- Joins an air gripper to the force sensor above it, at the end of a robot arm. Datum: the common axis; x and y across it.
- Sensor: 60 mm round, flat face, four M4 threads at x ±18, y ±17, 8 mm deep.
- Gripper: top face 26 mm in x by 45 mm in y, two M4 threads at x 0, y ±15, 8 mm deep. An air fitting at its +y end rises to 3.5 mm below that face.
- Both units have a 5 mm dowel hole at (8, 8) and a slot at (−8, −8), each 5 mm deep.
- The gripper must come off the arm with its plate, without disturbing the sensor.
- Load: 5.5 N m of bending, with the heaviest allowed load speeding up at 1 g.
- Light weight counts as payload. Coolant mist. 500 a year.

The two screw patterns don't meet, so each set gets its own side. The gripper's two M4 go in from above, and the sensor then hides their heads. The sensor's four go in from below. Their sunk seats begin at x 14.25, just outside the gripper's 13 mm, so a key reaches them with the gripper in place and the two come off as one.

At 10 mm thick, the plate takes 4.5 mm deep seats for the heads and keeps 5.5 mm under them. An M4×12 then enters each unit by 6.5 mm of its 8. Bending loads the gripper's two screws most: 5.5 N m over 2 × 13 mm is about 210 N each, little for an M4.

One pair of 5 mm holes, reamed through, serves both units: an 18 mm dowel in each stands out 4 mm on either side.

The outline is 48 × 48 mm, and the plate weighs 56 g, which counts as payload. The screw seats end at y 20.75 and the gripper at 22.5, so this length covers both and keeps 3.25 mm of wall beyond the seats in y. At 69 mm, the last 10.5 mm at each end would carry nothing and add 27 g. I use 6061-T6 for its weight, mill it from both sides because both have sunk seats, and anodise it.

The model, in CadQuery:

```python
"""Gripper plate."""

import cadquery as cq

CLEARANCE = {3: 3.4, 4: 4.5, 5: 5.5, 6: 6.6, 8: 9, 10: 11}
DOWEL_D = 5
SENSOR_SCREWS = (36, 34)
GRIPPER_PLATE = (48, 48, 10)  # ends just beyond the screw seats and the gripper
GRIPPER_SCREWS = 30
GRIPPER_DOWELS = [(8, 8), (-8, -8)]

SINK = 4.5

result = (
    cq.Workplane("XY")
    .box(*GRIPPER_PLATE, centered=(True, True, False))
    .edges("|Z")
    .fillet(2)
    # gripper screws
    .faces(">Z")
    .workplane(origin=(0, 0, 0))
    .pushPoints([(0, GRIPPER_SCREWS / 2), (0, -GRIPPER_SCREWS / 2)])
    .cboreHole(CLEARANCE[4], 7.5, SINK)
    # dowels of sensor and gripper
    .faces(">Z")
    .workplane(origin=(0, 0, 0))
    .pushPoints(GRIPPER_DOWELS)
    .hole(DOWEL_D)
    # sensor screws
    .faces("<Z")
    .workplane(origin=(0, 0, 0))
    .rarray(*SENSOR_SCREWS, 2, 2)
    .cboreHole(CLEARANCE[4], 7.5, SINK)
)
```
